A ball antenna has to look over a flat satellite terminal at the front of a cargo robot. This short post lifts it there. Datum: the point where the post's vertical axis meets the sloping face that it stands on.

- The face belongs to a 40 mm wide square steel tube that slopes at 45 degrees. The post is welded to it.
- A 4 mm drain hole in that face lies at the datum and must stay open to the post's inside.
- On top comes a 12 mm thick threaded plate, then the antenna. The ball's underside is 21 mm above the plate and its centre 55 mm above.
- The terminal's top is 75 mm above the datum. The ball must clear it by at least 20 mm.
- A branch may pull sideways at the ball's centre with 200 N.
- Quantity: 150 a year.

The post is a piece of 30 x 30 x 1.5 mm square tube in S235, which welds to both neighbours. It needs two saw cuts: one square at the top and one at 45 degrees at the foot.

On the 40 mm face, a 30 mm tube leaves 5 mm on each side for the weld. It is open at the foot, so water that rises to the drain hole runs out; a little stays in the corner below it.

Its length on the axis is 72 mm. With the 12 mm plate and the antenna's 21 mm, the ball's underside comes to 105 mm, which is 30 mm above the terminal.

The ball's centre is 72 + 12 + 55 = 139 mm above the datum. A pull of 200 N bends the foot by 28 Nm, and with a section modulus of about 1,500 mm³ that is 19 MPa. The wall is thus set by welding, not by strength.

The model, in build123d:

```python
"""Mast."""

from collections import namedtuple
from math import radians, sin, tan
from build123d import *

Tube = namedtuple("Tube", "size wall length start end", defaults=((0, 0), (0, 0)))  # the ends' (mitre, bevel)
TUBE_CORNER = 1.5
ARCH_TUBE = 40
ARCH_WALL = 1.5
ARCH_TOP = 1260
SHOULDER_RUN = 46
BAR_Z = ARCH_TOP - ARCH_TUBE / 2
KNEE_Z = BAR_Z - SHOULDER_RUN
MAST_Z = KNEE_Z + ARCH_TUBE / 2 / sin(radians(45))
MAST_TOP = 1294
MAST = Tube(30, ARCH_WALL, MAST_TOP - MAST_Z, (-45, 0))
BOTTOM = (Align.CENTER, Align.CENTER, Align.MIN)
cut = MAST
holes = ()
sink = 0

r = TUBE_CORNER * cut.wall
with BuildPart() as part:
    with BuildSketch(Plane.XY.offset(-cut.size)):
        RectangleRounded(cut.size, cut.size, r)
        RectangleRounded(cut.size - 2 * cut.wall, cut.size - 2 * cut.wall, r - cut.wall, mode=Mode.SUBTRACT)
    extrude(amount=cut.length + 2 * cut.size)
    for z, angles, keep in ((0, cut.start, Keep.TOP), (cut.length, cut.end, Keep.BOTTOM)):
        split(bisect_by=Plane((0, 0, z), z_dir=(*(-tan(radians(a)) for a in angles), 1)), keep=keep)
    for at, way, d in holes:
        with Locations(Plane(at, z_dir=way)):
            Cylinder(d / 2, 3 * cut.wall, mode=Mode.SUBTRACT)
            if sink:
                Cone(sink / 2, d / 2, (sink - d) / 2, align=BOTTOM, mode=Mode.SUBTRACT)

result = part.part
```
